The panel closes the rear of a bedside cabinet and keeps it square. Its inner face shows in the open cubby, where it should match walnut.

Zero is the foot of the cabinet's case, on the centre line. The case is 435 mm high. Its walls are 513 mm apart, each with a rebate 12 mm wide and 4 mm deep along the rear edge. Three cross rails have their rear faces level with the rebates' floor, at heights 0 to 19, 277 to 299 and 413 to 435. The panel may not stand out behind the walls.

Fully loaded, the cabinet tips sideways at a push of about 250 N on its top; take that as the panel's shear. Air is dry in winter and damp in summer. Quantity: 2,000 a year.

Walnut-faced plywood suits both jobs: it shows the right face in the cubby and hardly changes size with the seasons, so it can be fixed all round.

A push of 250 N across 513 mm is 0.49 N/mm, or 0.12 MPa in a 4 mm sheet. Strength doesn't ask for more, and 4 mm lies flush in the rebates.

The panel is 536.6 mm wide in a space of 537 mm. That leaves 0.2 mm a side, so it drops in without trimming yet still squares the case. It covers the full 435 mm and so reaches all three rails.

It is a plain rectangle from the panel saw, with no holes or notches, and it is lacquered.

CAD program (CadQuery, mm):

```python
"""Back, lying flat: y is the height above the case's foot, and the inner face is on z = 0."""

import cadquery as cq

WIDTH = 559
HEIGHT = 603
FIT = 0.2  # play at each side, in the wall's rebate
OVERHANG = 5
LAMINATE_T = 1
CORE_T = 22
TOP_Z = HEIGHT - LAMINATE_T - CORE_T
LEG_L = 119
GLIDE_H = 4
CLEAT_T = 22
CLEAT_Z = GLIDE_H + LEG_L
CASE_Z = CLEAT_Z + CLEAT_T
SIDE_T, SIDE_H = 18, TOP_Z - CASE_Z
OPENING = WIDTH - 2 * OVERHANG - 2 * SIDE_T
BACK_T, BACK_REBATE = 4, 12
BACK_W = OPENING + 2 * BACK_REBATE - 2 * FIT
FROM_EDGE = (True, False, False)

back = cq.Workplane("XY").box(BACK_W, SIDE_H, BACK_T, centered=FROM_EDGE)

result = back
```
